Protect the motor at the end of a quadcopter's carbon arm when it meets a vertical wall. The motor is 28 mm across and sits on the arm. The edge of its bell reaches 14.6 mm above the arm and the end of its 5 mm shaft 31 mm, and it turns a five-inch propeller.

Origin: shaft axis; u outward along the arm. The arm is 6 mm thick. Its tip is a star, the outline of a belt round circles (u, v, radius), mirrored in v, minus meaning hollow: (-19.5, -23, -17.5), (-2, -16.8, 1), (15, -32.4, -22), (14.1, -9.3, 1), (22, 0, -11).

Four M3 screws on a 16 mm circle, at 45 degrees to the arm, come from below through metal bushes, 6 mm across and 2.5 mm long under their flanges. Your part must hold these bushes and stay on the arm while the motor is off. Keep a 7 mm hole under the shaft. Hits reach 300 N. Outdoors, 1,600 a year.

It must give, spring back and grip, so it is TPU. At 1,600 a year a mould pays, and I shape it as an open cup that leaves the mould straight, with 1 degree of draft.

The cup follows the star with a wall of about 2.8 mm, thickened to points at the star's four tips. With the arm level, and once the propeller's blades have given way, a flat wall lands on these points and stays over 5 mm from the motor. Past about 23 degrees of lean toward the wall, as in fast flight, the bell's top edge can land first, and past about 35 degrees the shaft's end. This part shields neither: after such a hit the bell must be checked for dents and the shaft for a bend before the next flight. The arm's side is open. The pocket is tight on the star, by 0.04 mm a side at the rim and 0.15 mm at the floor, and that holds it without screws. A wall 6.5 mm high covers the arm's edge and stands 0.5 mm above it; its outer top edges are rounded by 1.2 mm.

The floor is 2.5 mm, the bushes' length, so the screws clamp metal on carbon and the soft floor can't creep. The bush holes are 5.7 mm, which keeps the 6 mm bushes in.

CAD program (CadQuery, mm):

```python
"""Bumper."""

from math import asin, atan2, cos, hypot, radians, sin, tan
import cadquery as cq

ARM_T = 6
ARM_W = 11
CORNERS = [(1, -1), (-1, -1), (-1, 1), (1, 1)]  # signs of x and y for the four screw holes
MOTOR_PCD = 16
SHAFT_HOLE = 7


def fourfold(points):
    return [(sx * x, sy * y) for x, y in points for sx, sy in CORNERS]


MOTOR_HOLES = fourfold([(MOTOR_PCD / 8 ** 0.5, MOTOR_PCD / 8 ** 0.5)])
STAR_NECK, STAR_FLANK, STAR_NOTCH = (-19.5, -17.5 - ARM_W / 2, -17.5), (15, -32.4, -22), (22, 0, -11)
STAR = [STAR_NECK, (-2, -16.8, 1), STAR_FLANK, (14.1, -9.3, 1), STAR_NOTCH]
BUMPER_WALL, BUMPER_LIP, BUMPER_MOUTH, BUMPER_ROUND, BUMPER_DRAFT, BUMPER_GRIP = 2.85, 0.5, -21, 1.2, 1, 0.15
BUMPER_TIPS = [(-2.5, -20.5, 1.8), (18.7, -11.6, 1.8)]
BUMPER_FLOOR = 2.5
BUSH_HOLE = 5.7


def belt(circles, z=0):
    """The face inside a belt round circles (x, y, r)."""
    runs = []
    for (x0, y0, r0), (x1, y1, r1) in zip(circles, circles[1:] + circles[:1]):
        a = atan2(y1 - y0, x1 - x0) - asin((r1 - r0) / hypot(x1 - x0, y1 - y0))
        runs.append(((x0 + r0 * sin(a), y0 - r0 * cos(a)), (x1 + r1 * sin(a), y1 - r1 * cos(a))))
    sketch = cq.Workplane("XY", origin=(0, 0, z)).moveTo(*runs[0][0])
    for (_, end), (after, _) in zip(runs, runs[1:] + runs[:1]):
        sketch = sketch.lineTo(*end)
        if hypot(after[0] - end[0], after[1] - end[1]) > 1e-6:
            sketch = sketch.tangentArcPoint(after, relative=False)
    return sketch.close()


def star(half):
    """Both flanks of an arm tip from the one at v < 0."""
    return half + [(u, -v, r) for u, v, r in half[::-1] if v]


height = BUMPER_FLOOR + ARM_T + BUMPER_LIP
hollows = [(u, v, r + BUMPER_WALL) for u, v, r in (STAR_NECK, STAR_FLANK, STAR_NOTCH)]
mouth = (BUMPER_MOUTH, STAR_NECK[1] - hollows[0][2], 0)
outside = [mouth, hollows[0], BUMPER_TIPS[0], hollows[1], BUMPER_TIPS[1], hollows[2]]
rim = (height - BUMPER_FLOOR) * tan(radians(BUMPER_DRAFT)) - BUMPER_GRIP  # the pocket is tight on the arm's star
pocket = [(2 * BUMPER_MOUTH, -ARM_W / 2 - rim, 0)] + [(u, v, r + rim) for u, v, r in STAR]
bumper = (
    belt(star(outside))
    .extrude(height, taper=BUMPER_DRAFT)
    .faces(">Z")
    .edges("not <X")
    .fillet(BUMPER_ROUND)
    .cut(belt(star(pocket), height).extrude(BUMPER_FLOOR - height, taper=BUMPER_DRAFT))
    .pushPoints([(0, 0)])
    .circle(SHAFT_HOLE / 2)
    .cutThruAll()
    .pushPoints(MOTOR_HOLES)
    .circle(BUSH_HOLE / 2)
    .cutThruAll()
)

result = bumper
```
